A lathe tool holder has a head that is set by hand to any angle up to 105° either way. A round dial turns with the head; this part is the fixed mark against which the dial is read.

Positions are from the dial's centre, in the plane of its face:
- The dial is 47 mm across, with a tick every 5° at the edge of its face, out to 105° either side of zero.
- The fixed body has two M3 threads at 11 mm left and right, 27 mm up, in a pocket 1.5 mm below the dial's face.
- The pocket has round ends of 4.4 mm radius about the threads, a straight top between them, and sides that slope in toward the dial at 30° from upright.
- An M4 stop pin is screwed into the body midway between those threads and should be covered.
- Nothing may stand above the dial's face except screw heads.
- The angle must be read to 1° or better.
- Emulsion and chips wash over it.
- 300 are needed a year.

Ticks 5° apart can't be read to 1° by eye, so the plate carries a vernier. Eleven marks stand 4.5° apart, and each step of coincidence is worth 0.5°. The middle mark is longer and serves as the index line.

Near the ends of the swing, dial ticks that stop at 105° miss the 1° that is asked for. Part of the vernier then has none beside it: from 96° to 97.5° no marks meet, nor from 100.5° to 102.5°, a step of 2°. The dial's designer is therefore asked to run the ticks on to 120° either way, three more on each side. The last of them serves at 102°, where the mark 18° from the index line meets the tick at 120°. With these ticks every half degree of the swing has a pair that meets, and the plate needs no other marks.

The plate is laser cut from 1.5 mm stainless 304, which fills the pocket flush and doesn't rust in emulsion. The marks are engraved 0.15 mm wide and 0.3 mm deep, so they outlast wiping.

Its lower edge is an arc of 23.7 mm radius, 0.2 mm clear of the dial, which keeps marks and ticks close together. Two round ears of 4.2 mm radius surround the 3.4 mm screw holes, and the metal between them covers the stop pin.

CAD program (OpenSCAD, mm):

```openscad
// Index plate. The origin is on the dial's axis at the plate's back; y is up, and the dial's face is at z = INDEX_T.

$fn = 96;

GAP = 0.2;  // clearance round the dial
CLEARANCE = 3.4;  // M3
DIAL_D = 47;
TICK_STEP = 5;
TICK_LONG = 3;
TICK_SHORT = 1.5;
INDEX_X = 11;
INDEX_Z = 27;
INDEX_R = 4.2;
INDEX_SLOPE = 30;
INDEX_T = 1.5;
// the index line and a vernier that reads half degrees
MARK_W = 0.15;
MARK_DEPTH = 0.3;
VERNIER = 10;
eps = 0.01;

// Two round ears, with sides that slope in toward the dial.
module index_outline() {
    offset(r = INDEX_R)
        polygon([
            [-INDEX_X, INDEX_Z],
            [0, INDEX_Z - INDEX_X / tan(INDEX_SLOPE)],
            [INDEX_X, INDEX_Z]
        ]);
}

module marks() {
    for (k = [-VERNIER / 2 : VERNIER / 2]) {
        angle = 90 + k * TICK_STEP * (1 - 1 / VERNIER);
        length = k == 0 ? TICK_LONG : TICK_SHORT;
        rotate(angle)
            translate([DIAL_D / 2 - length, -MARK_W / 2, INDEX_T - MARK_DEPTH])
                cube([2 * length, MARK_W, MARK_DEPTH + eps]);
    }
}

difference() {
    linear_extrude(INDEX_T)
        difference() {
            index_outline();
            circle(d = DIAL_D + 2 * GAP, $fn = 360);
            for (x = [-INDEX_X, INDEX_X])
                translate([x, INDEX_Z])
                    circle(d = CLEARANCE);
        }
    marks();
}
```
